- Datum: centre of the case's underside, mm, front −Y. The part is the lid of a small rack probe and covers its board, air sensor, jack and wire clamps.
- Lower shell: rim 60.4×35.6, R5.5, Z 14.6; its lip, 1.05 inside, tops out at Z 16.2, with a 6.6 gap at X −3, rear. Posts at (22.9, −9) and (−22.9, 9) end there too; 2.2 screws rise through them to Z 23.8. An L-shaped screen ends at Z 16.2 too, corner (13, −1.5), boxing in the sensor at right rear.
- Board: 54.8×30, top Z 8.4 ±0.16; a plug's push lifts its front edge with 8 N. At the sensor's corner it is cut back to a tongue, 3 wide at X 23.5, which passes through a 3.8 wide notch in the lower shell's screen, open at the top.
- Jack: 15.2 wide, X −10.7, top Z 20.6, through the front.
- Clamp screws: X 2.5, 7.5, 12.5, 17.5, Y −9, housing top Z 22.2; 3 mm blade.
- Lamp: Ø3, (1.6, 1.2), tip Z 29.6.
- 20,000 yearly, no mould slides, V-0, 70 °C.

The lamp's tip sets the roof at Z 29.3, so the dome stands 0.3 mm proud. A funnel inside the roof leads it into a 3.4 mm hole. Over the clamp screws the roof dips into a trough, and a 19 × 5.8 mm window there lets a 3 mm blade turn on all four.

I mould the shell in V-0 PC-ABS with a 2.1 mm wall. The skirt is 0.9 mm thick outside the rebate, with 0.15 mm play to the lip. At the lip's gap the wall stays full for 6 mm, and the gate goes there.

Bosses 4.4 mm across, with 1.9 mm pilot holes, come down to the posts. Four ribs hold the board's edges down, and the three at the front take the 8 N lift. Their tapered last 0.5 mm crushes under a thick board; a thin one keeps up to 0.16 mm of play.

The screen's upper half meets the lower one. Seven holes and three slots vent the sensor's corner, and three more slots vent the rest. The slots run over the rear edge, so the tool needs no slide.

The model, in CadQuery:

```python
"""Upper shell."""

import math

import cadquery as cq

LENGTH, WIDTH, HEIGHT = 60.4, 35.6, 29.3
CORNER, EDGE, TAPER = 5.5, 1, 3.5
RIM, REVEAL = 14.6, 0.4  # top of the lower wall, and the shadow line over it
SKIRT = RIM + REVEAL
WALL = 2.1
COVE = 0.6
DRAFT = 0.5
LIP, LIP_PLAY, LEAD_IN = 1.05, 0.15, 0.3
LIP_TOP = 16.2  # the shells seat on each other at this level: lip, posts and screen
FIN, IN_WALL = 1, 1.7  # the thin ribs, and how far from the outside they end in the wall
GATE_X, GATE_PAD = -3, 6  # at the gate the rear wall has no rebate, so that the melt enters the full wall
TROUGH_X, TROUGH_Y, TROUGH_R, TROUGH_DEPTH = -2.8, -9, 7.5, 2.8
TROUGH_END, TROUGH_BLEND = 3.2, 1.5
WINDOW_L, WINDOW_W, WINDOW_R, WINDOW_BLEND = 19, 5.8, 1.2, 0.3
LAMP_AT, LAMP_HOLE, LAMP_SINK = (1.6, 1.2), 3.4, 3.9
FUNNEL_D, FUNNEL_H = 5.8, 1.2  # inside the roof, leads the lamp into its hole
VENT_AT, VENT_D, VENT_SINK, VENT_PITCH, VENT_ROW = (18.8, 2.7), 1.5, 1.8, 2.8, 1.6
SLOTS, SLOT_X, SLOT_Y, SLOT_PITCH, SLOT_W = 6, 13.5, 14.2, 3.45, 2.2
SLOT_DEPTH = 8
BOARD_W = 30
BOARD_TOP = 8.4
SCREW_X = 22.9
SCREWS_AT = [(SCREW_X, TROUGH_Y), (-SCREW_X, -TROUGH_Y)]
SCREW_HOLE, PILOT, PILOT_LEAD = 2.6, 1.9, 0.6
BOSS_D = 4.4
TIE_Z = 17
HOLDS_AT = [(-SCREW_X, -1), (-1.5, -1), (SCREW_X, -1), (-11, 1)]  # x and side of the ribs that hold the board's long edges down
HOLD_REACH, CRUSH_H, CRUSH_TAPER = 2, 0.5, 25  # their tips give way to a thick board
SENSOR_AT = (23.5, 11)
NECK = 3
SCREEN_AT = (SLOT_X - FIN / 2, -1.5)
SCREEN_GAP = 0.4
NECK_AT = (SENSOR_AT[0], SCREEN_AT[1] + FIN / 2)
JACK_X = -10.7
JACK_W, JACK_H, JACK_PLAY = 15.2, 12.2, 0.3
TERMINAL_AT = (10, TROUGH_Y)


def tub(z0, z1, inset=0, taper=TAPER):
    """The case's outline at the seam level z0, drawn in by inset and tapering toward z1."""
    outline = cq.Sketch().rect(LENGTH - 2 * inset, WIDTH - 2 * inset).vertices().fillet(CORNER - inset)
    return cq.Workplane("XY", origin=(0, 0, z0)).placeSketch(outline).extrude(z1 - z0, taper=taper)


def trough(grow=0):
    """The round-nosed bar that the trough is hollowed by; it runs out through the right end."""
    return (
        cq.Workplane("YZ", origin=(TROUGH_X - grow, TROUGH_Y, HEIGHT - TROUGH_DEPTH + TROUGH_R))
        .circle(TROUGH_R + grow)
        .extrude(LENGTH)
        .faces("<X")
        .edges()
        .fillet(TROUGH_END + grow)
    )


def upper_skin():
    skin = (
        cq.Workplane("XY", origin=(0, 0, SKIRT))
        .box(LENGTH + 10, WIDTH + 10, HEIGHT - SKIRT, centered=(True, True, False))
        .cut(trough())
        .edges(cq.selectors.BoxSelector((-LENGTH / 2, -WIDTH / 2, HEIGHT - 0.01), (LENGTH / 2, WIDTH / 2, HEIGHT + 0.01)))
        .fillet(TROUGH_BLEND)
        .intersect(tub(SKIRT, HEIGHT + 1))
    )
    skin = (
        skin.faces()
        .filter(lambda f: f.BoundingBox().zmin < RIM + 1)
        .edges()
        .filter(lambda e: e.BoundingBox().zmin > HEIGHT - 2 * TROUGH_DEPTH)
        .fillet(EDGE)
    )
    sill = HEIGHT - TROUGH_DEPTH - WALL - 1
    window = (  # screwdriver window
        cq.Workplane("XY", origin=(*TERMINAL_AT, sill))
        .placeSketch(cq.Sketch().rect(WINDOW_L, WINDOW_W).vertices().fillet(WINDOW_R))
        .extrude(HEIGHT - sill, taper=-DRAFT)
    )
    x, y = TERMINAL_AT
    reach_x, reach_y = WINDOW_L / 2 + 0.5, WINDOW_W / 2 + 0.5
    mouth = cq.selectors.BoxSelector(
        (x - reach_x, y - reach_y, sill + 1), (x + reach_x, y + reach_y, HEIGHT), boundingbox=True
    )
    return skin.cut(window).edges(mouth).fillet(WINDOW_BLEND)


def upper_room():
    funnel = cq.Workplane("XY", origin=(*LAMP_AT, HEIGHT - WALL)).circle(FUNNEL_D / 2).extrude(FUNNEL_H, taper=45)
    return (
        tub(SKIRT, HEIGHT - WALL, WALL)
        .cut(trough(WALL))
        .edges()
        .filter(lambda e: e.BoundingBox().zmin > HEIGHT - WALL - 2 * TROUGH_DEPTH)
        .fillet(COVE)
        .union(funnel)
    )


def upper_openings():
    """Lamp hole, vents and rear slots; all widen toward the top."""
    vents = [(VENT_AT[0] + n * VENT_PITCH / 2, VENT_AT[1] + row * VENT_ROW) for row in (-1, 0, 1) for n in ((-1, 1) if row else (-2, 0, 2))]
    slots = [(SLOT_X + (n - (SLOTS - 1) / 2) * SLOT_PITCH, SLOT_Y + 1.5 * WALL) for n in range(SLOTS)]
    openings = ribs(slots, (SLOT_W, 3 * WALL), HEIGHT - SLOT_DEPTH, HEIGHT + 1)
    for places, hole, mouth in (([LAMP_AT], LAMP_HOLE, LAMP_SINK), (vents, VENT_D, VENT_SINK)):
        sink = (mouth - hole) / 2
        openings = openings.union(
            cq.Workplane("XY", origin=(0, 0, HEIGHT - WALL - 0.5))
            .pushPoints(places)
            .circle(hole / 2)
            .extrude(WALL + 0.5, taper=-DRAFT)
        ).union(
            cq.Workplane("XY", origin=(0, 0, HEIGHT - sink))
            .pushPoints(places)
            .circle(hole / 2)
            .extrude(sink, taper=-45)
        )
    return openings


def notch(x, width, z0, z1):
    """An opening in the front wall with its sill or head at z0, widening toward the seam and on to z1."""
    return ribs([(x, -WIDTH / 2)], (width, 3 * WALL), z0, z1)


def ribs(places, size, z0, z1, draft=DRAFT):
    """Drafted ribs, from their free edge z0 to their root z1"""
    spread = 2 * abs(z1 - z0) * math.tan(math.radians(draft))
    rib = (
        cq.Workplane("XY")
        .rect(*size)
        .workplane(offset=z1 - z0)
        .rect(size[0] + spread, size[1] + spread)
        .loft(ruled=True)
    )
    return cq.Workplane("XY", origin=(0, 0, z0)).pushPoints(places).eachpoint(rib.val()).combine()


def screen(root, thick):
    """One shell's half of the L-shaped wall round the sensor; it runs into the end wall and the rear wall"""
    x, y = SCREEN_AT
    long, wide = LENGTH / 2 - IN_WALL - x, WIDTH / 2 - IN_WALL - y
    return ribs([(x + long / 2, y + thick / 2)], (long, thick), LIP_TOP, root).union(
        ribs([(x + thick / 2, y + wide / 2)], (thick, wide), LIP_TOP, root)
    )


def upper_fittings():
    """What hangs from the roof: screw bosses with their ties, the ribs that hold the board down, and the screen"""
    root, tie, web = HEIGHT - WALL / 2, LENGTH / 2 - WALL - SCREW_X, (WIDTH - BOARD_W) / 2 - IN_WALL + HOLD_REACH
    tips = [(x, side * (BOARD_W - HOLD_REACH) / 2) for x, side in HOLDS_AT]
    neck = (  # shuts the lower screen's notch over the tongue
        ribs([NECK_AT], (NECK + SCREEN_GAP, FIN), BOARD_TOP + SCREEN_GAP, root)
        .faces("<Z")
        .edges("|Y")
        .chamfer(LEAD_IN)
    )
    return (
        cq.Workplane("XY", origin=(0, 0, LIP_TOP))
        .pushPoints(SCREWS_AT)
        .circle(BOSS_D / 2)
        .extrude(root - LIP_TOP, taper=-DRAFT)
        .union(ribs([(side * (SCREW_X + tie / 2), side * TROUGH_Y) for side in (-1, 1)], (tie, FIN), TIE_Z, root))
        .union(ribs(tips, (FIN, HOLD_REACH), BOARD_TOP + CRUSH_H, root))
        .union(ribs([(x, side * (WIDTH / 2 - IN_WALL - web / 2)) for x, side in HOLDS_AT], (FIN, web), LIP_TOP, root))
        .union(ribs(tips, (FIN, HOLD_REACH), BOARD_TOP + CRUSH_H, BOARD_TOP, -CRUSH_TAPER))
        .union(screen(root, FIN))
        .union(neck)
        .cut(trough(WALL / 2))
    )


shell = upper_skin().cut(upper_room())
rebate = tub(SKIRT, LIP_TOP, WALL - LIP - LIP_PLAY, 2 * DRAFT)  # for the lip
shell = shell.cut(rebate.cut(ribs([(GATE_X, WIDTH / 2)], (GATE_PAD, 3 * WALL), RIM, HEIGHT)))
shell = shell.union(upper_fittings())
for x, y in SCREWS_AT:  # pilot hole with its lead-in, cored down to the roof
    roof = HEIGHT - WALL - (TROUGH_DEPTH if y == TROUGH_Y else 0)
    seat = cq.Workplane("XY", origin=(x, y, LIP_TOP))
    shell = shell.cut(seat.circle(PILOT / 2).extrude(roof - LIP_TOP, taper=DRAFT))
    seat = cq.Workplane("XY", origin=(x, y, LIP_TOP))
    shell = shell.cut(seat.circle(SCREW_HOLE / 2).extrude(PILOT_LEAD, taper=45))
shell = shell.cut(notch(JACK_X, JACK_W + 2 * JACK_PLAY, BOARD_TOP + JACK_H + JACK_PLAY, RIM))
shell = shell.cut(upper_openings())

result = shell
```
